Screws are blown through a plastic hose, 10 mm outside with a 6.5 mm bore, into a screwdriver's nose. Their heads are up to 5.6 mm wide, so nothing may narrow the bore or leave a ledge. The hose wears and is changed on site with a small key. Design the end piece that makes it detachable.

It goes into a plain socket, 12 mm across and 15 mm deep, whose flat floor opens into the next 6.5 mm passage through a 0.5 mm lead-in chamfer. An M2 set screw comes through the socket's wall, 7.5 mm above the floor. Air at up to 5 bar tries to blow the hose out, and the arm's motion twists it, so the fitter can't rely on any given angle. 500 a year, plus spares.

Anything crimped on or pushed into the hose would cost bore, and a 5.6 mm head has only 0.9 mm to spare. So the ferrule goes outside the hose and is bonded: 10.08 mm inside, 11.92 outside, 15 mm long. The hose ends flush with it on the socket's floor, bore to bore.

At 5 bar the push is 0.5 × π/4 × 12² = 57 N. Over π × 10 × 15 = 471 mm² of glue that is 0.12 MPa.

A groove round the middle takes the set screw. It is 2.5 mm wide for an M2, and runs all round, so the hose goes in at any angle. It is 0.26 mm deep, and 0.66 mm of wall is left under it. The screw's flat point is only 1 mm wide and spreads to about 1.5 mm at the groove's edge, so on average 1.25 mm of it bears on the groove's side: 57 / (1.25 × 0.26) = 175 MPa. Soft 303 yields at about 190 MPa, so it holds, but with little to spare. That thin wall is why I use stainless 303 and not plastic or aluminium. 303 also turns cleanly, and the piece comes off bar in one run: bored, grooved, parted off, with its edges broken.

The part in build123d (millimetres):

```python
"""Hose ferrule."""

import math
from build123d import *

BOND = 0.08
FEED_D = 15
HOSE_D = 10
HOSE_SOCKET = 15
FERRULE_D = 12
FERRULE_GROOVE = (11.4, 2.5)


def both(v):
    return -v, v


def oblong(x0, y0, x1, y1, r=0):
    return [(x0, y0, r), (x1, y0, r), (x1, y1, r), (x0, y1, r)]


def corners(points):
    """For each corner (x, y, radius) of a closed outline: where its arc starts, its middle, and where it ends."""
    found = []
    for before, here, after in zip([points[-1], *points], points, [*points[1:], points[0]]):
        p, r = Vector(here[:2]), here[2] if len(here) > 2 else 0
        if not r:
            found.append((p, p, p))
            continue
        u, v = (Vector(before[:2]) - p).normalized(), (Vector(after[:2]) - p).normalized()
        half = math.acos(u.dot(v)) / 2
        found.append((p + u * r / math.tan(half), p + (u + v).normalized() * (r / math.sin(half) - r), p + v * r / math.tan(half)))
    return found


def outline(points, plane=Plane.XY):
    """A sketch from corners (x, y) or (x, y, radius)."""
    arcs = corners(points)
    with BuildSketch(plane) as sketch:
        with BuildLine():
            for (start, middle, end), following in zip(arcs, [*arcs[1:], arcs[0]]):
                if start != end:
                    ThreePointArc(start, middle, end)
                if end != following[0]:
                    Line(end, following[0])
        make_face()
    return sketch.sketch


def chamfered(points):
    """A half section (r, z) or (r, z, chamfer), with its chamfers drawn out."""
    found = []
    for before, here, after in zip([points[-1], *points], points, [*points[1:], points[0]]):
        p = Vector(here[:2])
        ends = [p + (Vector(q[:2]) - p).normalized() * here[2] for q in (before, after)] if len(here) > 2 else [p]
        found += [(q.X, q.Y) for q in ends]
    return found


def section(points):
    """The sketch of a half section, to be revolved about z."""
    return outline(chamfered(points), Plane.XZ)


def make_ring(bore, outside, z0, z1, edge=0.3):
    with BuildPart() as ring:
        revolve(section([p if edge else p[:2] for p in oblong(bore / 2, z0, outside / 2, z1, edge)]))
    return ring.part


def ferrule_section():
    return oblong((HOSE_D + BOND) / 2, 0, (FERRULE_D - BOND) / 2, HOSE_SOCKET, 0.2)


with BuildPart() as ferrule:
    revolve(section(ferrule_section()))
    add(make_ring(FERRULE_GROOVE[0], FEED_D, *[(HOSE_SOCKET + v) / 2 for v in both(FERRULE_GROOVE[1])], 0), mode=Mode.SUBTRACT)

result = ferrule.part
```
